The fastest idler in a servo's gear train needs its pinion, 10,000 a year. Put z = 0 at the underside of the first wheel. That wheel is 1.0 mm thick and must turn with your pinion; its hole may take any shape up to 5 mm across.

The pair spins at 4,040 rpm on a hardened 2.00 mm axle, above a bush face at z = −0.05. Between z = 1.6 and 3.1 the pinion drives a 48-tooth wheel (module 0.3, 20°, shift −0.4) at 9.0 mm centres, ratio 4:1. Stall torque is 0.054 N·m.

The next gear on the axle is 5.9 mm across, with its underside at z = 3.30. It stands on your pinion with 0.05 mm of play and must not touch the 48-tooth wheel, which comes to 1.62 mm from the axle's centre. Everything is greased for life.

A 4:1 ratio on 48 teeth gives 12 teeth. The centres are standard, so the wheel's −0.4 shift calls for +0.4 here, which also avoids undercut.

Only 0.53 mm of metal is left between tooth root and bore, too little for a key. The teeth themselves therefore carry the wheel: over the first 1.0 mm they are turned down to 4.0 mm and pressed into a matching toothed hole, and their flanks take its torque.

The part is 420 stainless, turned, reamed, hobbed and hardened. The bore is 2.02 mm, for 0.02 mm of running play. Tooth load is 0.054 / 0.0018 = 30 N, so root stress is about 30 / (1.5 × 0.3 × 0.33) = 200 MPa.

The teeth end at z = 3.1. A plain 3.0 mm face stands 0.15 mm higher and carries the next gear, which keeps that gear clear of the 48-tooth wheel: by 0.2 mm as placed, and 0.1 mm once gear and pinion have settled.

CAD program (OpenSCAD, mm):

```openscad
// First pinion.

$fn = 96;

STAGE_2 = [0.3, 12, 48];
PRESSURE_ANGLE = 20;
SHIFT = 0.4;
THINNING = 0.03;  // in modules
WHEEL_1_T = 1;
WHEEL_1_Z = -1.6;  // underside of the first wheel, as a height in the servo; the part is built with this face at z = 0
OUTPUT_Z = 1.7;  // underside of the next gear on the axle, also as a height in the servo: 3.30 above the first wheel's
THRUST_D = 3;  // plain face on which the next gear on the axle stands
THRUST_H = 0.15;
STUB_SMALL_D = 4;
STUB_EDGE = 0.15;
PIN_D = 2;
RUNNING_PLAY = 0.02;
END_PLAY = 0.05;
PINION_1_L = OUTPUT_Z - END_PLAY - WHEEL_1_Z;
PINION_BORE = PIN_D + RUNNING_PLAY;
eps = 0.01;

function polar(radius, degrees) = radius * [cos(degrees), sin(degrees)];

function tip_d(gear) = gear[0] * (gear[1] + 2 + 2 * gear[2]);

function root_d(gear) = gear[0] * (gear[1] - 2.5 + 2 * gear[2]);

function pinion_of(stage) = [stage[0], stage[1], SHIFT];

function involute(angle) = tan(angle) * 180 / PI - angle;

// Half the angle that an involute tooth covers at this radius.
function half_tooth(gear, radius) =
    let (
        there = acos(min(1, gear[0] * gear[1] / 2 * cos(PRESSURE_ANGLE) / radius)),
        at_pitch = (90 + (2 * gear[2] * tan(PRESSURE_ANGLE) - THINNING) * 180 / PI) / gear[1]
    )
    at_pitch + involute(PRESSURE_ANGLE) - involute(there);

// The radius at which the root fillet ends and the involute begins.
function form_r(gear) =
    let (pitch_r = gear[0] * gear[1] / 2)
    norm([
        pitch_r * cos(PRESSURE_ANGLE),
        max(0, pitch_r * sin(PRESSURE_ANGLE) - (1 - gear[2]) * gear[0] / sin(PRESSURE_ANGLE))
    ]);

// Points on the arc from a through b to c, without c itself.
function arc(a, b, c, steps) =
    let (
        sweep = 2 * atan2(cross(b - a, c - b), (b - a) * (c - b)),
        chord = c - a,
        centre = (a + c) / 2 + [-chord[1], chord[0]] / (2 * tan(sweep / 2)),
        arm = a - centre
    )
    [for (i = [0 : steps - 1])
        let (t = sweep * i / steps)
        centre + [arm[0] * cos(t) - arm[1] * sin(t), arm[0] * sin(t) + arm[1] * cos(t)]];

// Spur teeth with fully rounded roots, the first on +X.
module gear_outline(gear) {
    root = root_d(gear) / 2;
    start = form_r(gear);
    tip = tip_d(gear) / 2;
    pitch = 360 / gear[1];
    middle = (2 * start + tip) / 3;
    foot = half_tooth(gear, start);
    waist = half_tooth(gear, middle);
    land = half_tooth(gear, tip);

    polygon([
        for (k = [0 : gear[1] - 1])
            let (turn = k * pitch)
            each concat(
                arc(polar(start, turn - foot), polar(middle, turn - waist), polar(tip, turn - land), 10),
                arc(polar(tip, turn - land), polar(tip, turn), polar(tip, turn + land), 6),
                arc(polar(tip, turn + land), polar(middle, turn + waist), polar(start, turn + foot), 10),
                arc(polar(start, turn + foot), polar(root, turn + pitch / 2), polar(start, turn + pitch - foot), 16)
            )
    ]);
}

// What is turned off a pinion's teeth where its wheel is pressed on, with a lead-in at the end.
module stub_waste(stub_d, shoulder) {
    rotate_extrude()
        polygon([
            [stub_d / 2 - STUB_EDGE - eps, -eps],
            [stub_d, -eps],
            [stub_d, shoulder],
            [stub_d / 2, shoulder],
            [stub_d / 2, STUB_EDGE]
        ]);
}

difference() {
    union() {
        difference() {
            linear_extrude(PINION_1_L - THRUST_H)
                gear_outline(pinion_of(STAGE_2));
            stub_waste(STUB_SMALL_D, WHEEL_1_T);
        }
        cylinder(d = THRUST_D, h = PINION_1_L);
    }
    translate([0, 0, -eps])
        cylinder(d = PINION_BORE, h = PINION_1_L + 2 * eps);
}
```
